Three servo motors, 3.4 kg each, drive the robot's wrist from behind the elbow. This part holds them on the housing's rear face and lines them up with the shafts inside. The datum is the axis of motor A; positions are (left, up) in mm.

- Motors: A at (0, 0), B at (−84, 0), C at (0, 82.25). Each has an 80 mm square flange 8 mm thick, a Ø70 × 3 pilot and four Ø6.6 holes on a 90 mm circle, at 45°.
- B drives a gear, and A a splined shaft, so both need exact centres. C drives a belt to A's axis and must shift 0.8 mm each way to tension it.
- Housing: M8 threads at (75, −30), (75, 107), (−115, 107), (−115, 74); 6 mm dowels at (75, 38) and (−88, 109), the second a diamond pin.
- The rear face runs from −135 to 92 across and from −54 to 124 up. Cables pass its left edge beyond 81, between 65 and 99 up.

Peak torque is 8.4 N m a motor. 150 a year.

Gear and spline centres depend on bores and dowel holes in one piece, so I mill it from 6061-T6 plate and bore everything in one set-up. It measures 216 × 169 × 15 mm and is painted outside its fits.

A and B get Ø70 H7 bores and M6 threads. C gets a Ø72 bore and M5 threads: in the motor's Ø6.6 holes an M5 screw lets it float 0.8 mm each way before it is clamped. The web between A and C is 82.25 − 35 − 36 = 11 mm; above C's bore just under 5 mm remains to the plate's edge.

An M6 × 20 screw passes the 8 mm flange and has 12 mm of thread, so it ends inside the 15 mm plate. Two reamed holes take the dowels, and a notch 6 mm deep in the left edge lets the cables by.

The part in CadQuery (millimetres):

```python
"""Motor plate. x points forward, y left and z up, from the elbow's axis: motor A's axis lies at y = 0, z = 150, and the housing's rear face at x = -65.
Motor A is TURN in the names below, B is ROLL and C is BEND."""

import math
import cadquery as cq

OFFSET = 150  # of the forearm above the elbow axis
LEAD = 0.8  # lead-in chamfer
CLEARANCE = 9  # for M8


def polar(radius, angle):
    return radius * math.cos(math.radians(angle)), radius * math.sin(math.radians(angle))


def ring(circle, count, start=0, x=0, y=0):
    points = (polar(circle / 2, start + 360 * k / count) for k in range(count))
    return [(x + a, y + b) for a, b in points]


MOTOR_PILOT = 70
MOTOR_CIRCLE = 90
ELBOW_NEAR = 92
ELBOW_BACK = -65
ROLL_MODULE, ROLL_TEETH, ROLL_PINION_TEETH = 1.5, 88, 24
ROLL_MOTOR_Y = -ROLL_MODULE * (ROLL_TEETH + ROLL_PINION_TEETH) / 2
BEND_MOTOR_Z = OFFSET + 82.25  # for a belt of 325
MOTOR_PLATE_T = 15
MOTOR_X = ELBOW_BACK - MOTOR_PLATE_T
PLATE_REAR = cq.Plane(origin=(MOTOR_X, 0, 0), xDir=(0, 1, 0), normal=(-1, 0, 0))  # its axes: y, and down
ROLL_MOTOR_SEAT = (ROLL_MOTOR_Y, -OFFSET)
BEND_MOTOR_SEAT = (0, -BEND_MOTOR_Z)
TURN_MOTOR_SEAT = (0, -OFFSET)
MOTOR_PLATE_SCREWS = [(75, -120), (75, -257), (-115, -257), (-115, -224)]
MOTOR_PLATE_PINS = [(75, -188), (-88, -259)]  # they line the motors up with the bearings in the wall
WRIST_MOTOR_SCREWS = ring(MOTOR_CIRCLE, 4, 45, *ROLL_MOTOR_SEAT) + ring(MOTOR_CIRCLE, 4, 45, *TURN_MOTOR_SEAT)
BEND_MOTOR_SCREWS = ring(MOTOR_CIRCLE, 4, 45, *BEND_MOTOR_SEAT)
TROUGH_DEPTH = 12

trough = (
    cq.Workplane(PLATE_REAR)
    .moveTo(ELBOW_NEAR, -232)
    .rect(2 * TROUGH_DEPTH, 38)
    .extrude(-MOTOR_PLATE_T)
    .edges("|X")
    .fillet(8)
)

result = (
    cq.Workplane(PLATE_REAR)
    .moveTo(-22, -188.5)
    .rect(216, 169)
    .extrude(-MOTOR_PLATE_T)
    .edges("|X")
    .fillet(12)
    .pushPoints([ROLL_MOTOR_SEAT, TURN_MOTOR_SEAT])
    .cskHole(MOTOR_PILOT, MOTOR_PILOT + 2 * LEAD, 90)
    .pushPoints([BEND_MOTOR_SEAT])
    .hole(MOTOR_PILOT + 2)
    .pushPoints(MOTOR_PLATE_SCREWS)
    .hole(CLEARANCE)
    .pushPoints(MOTOR_PLATE_PINS)
    .hole(6)
    .pushPoints(WRIST_MOTOR_SCREWS)
    .hole(6)
    .pushPoints(BEND_MOTOR_SCREWS)
    .hole(5)
    .cut(trough)
)
```
